The player switches a vibraphone's motor on and sets its speed at a small panel on the keyboard's rail. This part holds the controls and covers their wiring.

It mounts on a flat beech rail face, 48 mm high; the rail is 16 mm thick. It must hold:
- a power socket with an 8 mm threaded neck;
- a rocker switch for a 12.9 x 19.2 mm cut-out, 17 mm deep behind the panel;
- a speed control with a 7 mm neck, a body 16.5 mm across and 9 mm deep, and a locking lug 7.8 mm from its axis;
- a 60 x 38 mm board on four press-in standoffs, 8 mm high, for 4.2 mm holes at 50 x 28 mm;
- an M12 gland for the motor cable, leaving downwards, its nut 17 mm across flats.

Room: 200 mm along the rail, 45 mm out from it. Push on the controls: 30 N. 400 a year.

The rail itself can be the back wall, so this is an open-backed box of 1 mm DC01 sheet, laser-cut, bent and powder-coated, with no separate lid.

It is 150 mm long, for the controls and the board side by side, and 48 mm high like the rail. The gland decides the depth. Its nut has to pass behind the speed control, whose body ends 10 mm back from the front. Centred 23 mm back, the nut clears that body by about 3 mm and the rail by as much, which gives 36 mm.

The end walls turn out into 16 mm flanges, each with a 4 mm hole for a wood screw that a driver reaches from the front. The long walls stop 0.5 mm short of the rail, so the flanges seat first. A 3.2 mm hole takes the speed control's lug and stops it turning with the knob.

The part in CadQuery (millimetres):

```python
"""Control box. Its open back lies on the player's rail. The panel's front is z = 0, and +Y points down."""

import cadquery as cq

SCREW_HOLE = 4
THIN = 1
GLAND_D = 12
BOX_L, BOX_H, BOX_DEPTH, BOX_FLANGE = 150, 48, 36, 16  # controller
JACK_X, SWITCH_X, POT_X, POT_PEG, BOARD_X, BOX_GLAND_AT = -60, -40, -14, 7.8, 38, (-4, -23)
BOARD_HOLES = [(x, y) for x in (-25, 25) for y in (-14, 14)]
BOX_SCREW_X = BOX_L / 2 + BOX_FLANGE - 6

# Each sheet is bent to an inside radius of one thickness
BEND = 2 * THIN  # outside radius
END_X, FLANGE_X = BOX_L / 2, BOX_L / 2 + BOX_FLANGE
SIDE_Y, SIDE_BOTTOM = BOX_H / 2, 0.5 - BOX_DEPTH

ends = (
    cq.Workplane("XZ")
    .moveTo(-FLANGE_X, THIN - BOX_DEPTH)
    .lineTo(-END_X - THIN, THIN - BOX_DEPTH)
    .tangentArcPoint((THIN, THIN))
    .lineTo(-END_X, -BEND)
    .tangentArcPoint((BEND, BEND))
    .lineTo(END_X - BEND, 0)
    .tangentArcPoint((BEND, -BEND))
    .lineTo(END_X, BEND - BOX_DEPTH)
    .tangentArcPoint((THIN, -THIN))
    .lineTo(FLANGE_X, THIN - BOX_DEPTH)
    .lineTo(FLANGE_X, -BOX_DEPTH)
    .lineTo(END_X + THIN, -BOX_DEPTH)
    .tangentArcPoint((-BEND, BEND))
    .lineTo(END_X - THIN, -BEND)
    .tangentArcPoint((-THIN, THIN))
    .lineTo(BEND - END_X, -THIN)
    .tangentArcPoint((-THIN, -THIN))
    .lineTo(THIN - END_X, BEND - BOX_DEPTH)
    .tangentArcPoint((-BEND, -BEND))
    .lineTo(-FLANGE_X, -BOX_DEPTH)
    .close()
    .extrude(BOX_H / 2 - 2 * THIN - 0.5, both=True)
)

sides = (
    cq.Workplane("YZ")
    .moveTo(-SIDE_Y, SIDE_BOTTOM)
    .lineTo(-SIDE_Y, -BEND)
    .tangentArcPoint((BEND, BEND))
    .lineTo(SIDE_Y - BEND, 0)
    .tangentArcPoint((BEND, -BEND))
    .lineTo(SIDE_Y, SIDE_BOTTOM)
    .lineTo(SIDE_Y - THIN, SIDE_BOTTOM)
    .lineTo(SIDE_Y - THIN, -BEND)
    .tangentArcPoint((-THIN, THIN))
    .lineTo(BEND - SIDE_Y, -THIN)
    .tangentArcPoint((-THIN, -THIN))
    .lineTo(THIN - SIDE_Y, SIDE_BOTTOM)
    .close()
    .extrude(BOX_L / 2 - 2 * THIN - 0.5, both=True)
)

panel_holes = (
    cq.Workplane("XY")
    .moveTo(JACK_X, 0).circle(8.2 / 2)
    .moveTo(SWITCH_X, 0).rect(12.9, 19.2)  # rocker switch cut-out
    .moveTo(POT_X, 0).circle(7.3 / 2)
    .moveTo(POT_X + POT_PEG, 0).circle(3.2 / 2)
    .pushPoints([(BOARD_X + x, y) for x, y in BOARD_HOLES]).circle(4.2 / 2)
    .extrude(-THIN)
)
screw_holes = (
    cq.Workplane("XY", origin=(0, 0, THIN - BOX_DEPTH))
    .pushPoints([(-BOX_SCREW_X, 0), (BOX_SCREW_X, 0)])
    .circle(SCREW_HOLE / 2)
    .extrude(-THIN)
)
gland_hole = (
    cq.Workplane("XZ", origin=(BOX_GLAND_AT[0], BOX_H / 2, BOX_GLAND_AT[1]))
    .circle((GLAND_D + 0.3) / 2)
    .extrude(THIN)
)

box = ends.union(sides).cut(panel_holes).cut(screw_holes).cut(gland_hole)

result = box
```
